- Holds a wire bundle where it passes the edge of a metal plate inside a robot joint.
- Datum: the joint's axis, and the plate's lower face as z = 0.
- Plate: aluminium, 3 mm thick, 108.8 mm across. A notch 18 mm wide, with 2 mm corners, runs in from its rim to 47 mm from the axis.
- Housing: its wall stands about 0.5 mm outside the plate's rim. A window for the wires faces the notch, 19.4 mm wide at the plate's lower face and 17.8 mm at its upper face.
- Bundle: about 3.2 mm thick, parallel to the axis. Its plugs are already on when it is laid in.
- A toothed wheel, 92 mm across, spins at up to 3,030 rpm about 9 mm below the plate. The wires must stay well outside it.
- Nothing may stand out past the plate's rim.
- Vibration, a trace of grease, warm from the motor.
- 12,000 a year.

Wires on a bare aluminium edge would chafe through, and loose ones could reach the wheel. A soft plug that fills the notch cures both. NBR stands grease and warmth, and moulds in one piece.

Its middle is 3 mm thick and matches the notch, with the outer side following the plate's rim. Above and below, a lip 1 mm thick stands out 0.5 mm at each side and grips the plate, so it snaps in by hand without screws or glue. The lips don't stop it from sliding out through the notch's open end. There the upper lip, 19 mm wide, catches on the edges of the housing's window, by 0.6 mm at each side.

The 3.2 mm hole sits as far out as the rubber allows, 51.6 mm from the axis, with 1.2 mm of wall to the rim. The bundle's inner edge is then at 50 mm, 4 mm outside the wheel's tips. Since the plugs are too big for the hole, the grommet is slit with a knife after moulding and closes round the wires.

The part in build123d (millimetres):

```python
"""Large port grommet."""

from build123d import *

UPPER_ARM_OFFSET = 137.8
NECK = 7.1


class WIDE:  # the five seams from foot to elbow
    r, peak = 57.6, 45.5


class LARGE:
    name, r, port_r, end, shoulder = "Large", 58, WIDE.r, -62.3, 60
    rim, blend = (11, 41, 62), (3, 20)  # the lid's seat at back, middle and port; blend at crotch and flank
    top, tilt, crown, edge, lid_wall, lid_play, bead = 70, 8, 500, 11, 2.3, 1.1, (2, 5.5)
    screw_r, screws, risers, lid_floor, lid_screw = 51.5, (45, 135, 225, 315), (12, 0, 0, 12), 4.4, 12
    # inside
    seam = shoulder + NECK - UPPER_ARM_OFFSET
    gear_r, gear_face, brim, gear_seat, bulkhead, wall_r = 55, -58, (-39, -36.5), -30, 4, 54
    bolt, bolts, bolt_r, bolt_length, bolt_thread = 4, 12, 51, 35, 8.2
    land_r, roller, spline_r, spline, nose = 42.5, 3.5, 32.5, (-53, -41), -69
    shaft_r, shaft_bore, bearing_r, bearing_width, bearings = 12.5, 9.5, 18.5, 7, (-62, -36)
    stator_r, stack, winding, rotor_r, rotor_bore, deck = 42.5, (-22, 3), 4, 26, 21, 6
    brake_r, star_r, pin_angle, snap = 15, 46, 180, (14.3, 1.5)  # DIN 471 30 x 1.5
    scallop_r, star_tooth, pin_d, pin_shank, pin_boss, pin_shelf, spring = 27, 6, 6, 23, 10, 2.5, (5.4, 0.35)
    washer, washer_load = (15.4, 20.6, 0.7), 520  # oiled, at a friction of 0.10, the brake holds 180 Nm on the joint
    lining, lining_r, hub_flat = 0.5, 21, 14  # a bronze lining on each side of the star wheel, driven by two flats
    track_r, track_bore, heads, tube_r, tube_bore = 24.5, 12.5, (205, 245), 8, 6.5
    track_nut, track_shim, hub_screws = 29, 35, (135, 225)
    posts, plate_r, window, pocket_floor = (75, 165, 195, 285), 54.4, (20, -10, 30), 26
    cover_r, grommet_r, bundle_r = 24, 6.5, 1.6
    sockets = {"port power": (36, 15), "shaft power": (36, 292), "port bus": (36, -12), "shaft bus": (36, 272), "motor": (36, 95),
               "motor encoder": (40, 238), "output encoder": (40, 254), "brake": (35, 162), "wrist power": (36, 331)}  # radius and angle on the drive board
    rated, peak, amps = 119, 150, 12  # the gear passes on 74 percent


MOUNT = 3


def port_wires(j):
    """The radius at which the wires from the port rise past the star wheel."""
    return j.plate_r - j.bundle_r - 1.2


j = LARGE

with BuildPart() as grommet:  # slit with a knife to take the wires; the slit is left out
    for z, height, barb in ((-1, 1, 0.5), (0, MOUNT, 0), (MOUNT, 1, 0.5)):
        with BuildSketch(Plane.XY.offset(z)):
            with Locations((j.star_r + 11, 0)):
                RectangleRounded(20, j.window[0] - 2 + 2 * barb, 2)
            Circle(j.plate_r, mode=Mode.INTERSECT)
        extrude(amount=height)
    with Locations((port_wires(j), 0)):
        Hole(j.bundle_r)

result = grommet.part
```
